On top of our rack UPS goes a label with its ratings and warnings: 208 V, 60 Hz, 6 kVA, 28.8 A, a 192 V battery, and a mass above 55 kg, with a warning not to lift it alone. Text and symbols fill a field of 150 × 170 mm.

The cover is flat, powder-coated steel. From the middle of the case's lower front edge, with x to the right, y rearward and z up, its free area runs from x −210 to 12 and from y 28 to 680 mm. A screw head lies just beyond, at x 14.5, y 212. The cover's face is at z 174, and the space of the next unit in the rack begins at z 175.9.

The label carries no load. It must stay readable and stuck down on a warm cover, in rooms of up to 40 °C, when other equipment is slid in above it. Quantity: 4,000 a year.

The label has to stay flat and legible on a warm painted cover, with 1.9 mm of height above it. Self-adhesive polyester film suits this: it keeps its size in the warmth, and doesn't tear or soak as paper would.

At 0.2 mm thick it leaves 1.7 mm to the next unit, so equipment slid in above passes clear of it.

I make it 160 × 180 mm, which puts a 5 mm margin round the printed field. With its middle at x −87, y 140 it ends at x −7, 19 mm short of the screw head, and the cover can be unscrewed without harming it.

The corners have a radius of 4 mm, because a sharp corner is where a label starts to peel when something brushes over it.

A steel-rule die cuts this outline in one stroke. It costs little, which fits 4,000 a year.

The part in CadQuery (millimetres):

```python
"""Rating label.

The origin is the middle of its adhesive face, which lies at x -87, y 140, z 174 from the middle of the case's lower front edge.
"""

import cadquery as cq

LABEL = (160, 180)
LABEL_T = 0.2

result = (
    cq.Workplane("XY")
    .box(*LABEL, LABEL_T, centered=(True, True, False))
    .edges("|Z")
    .fillet(4)
)
```
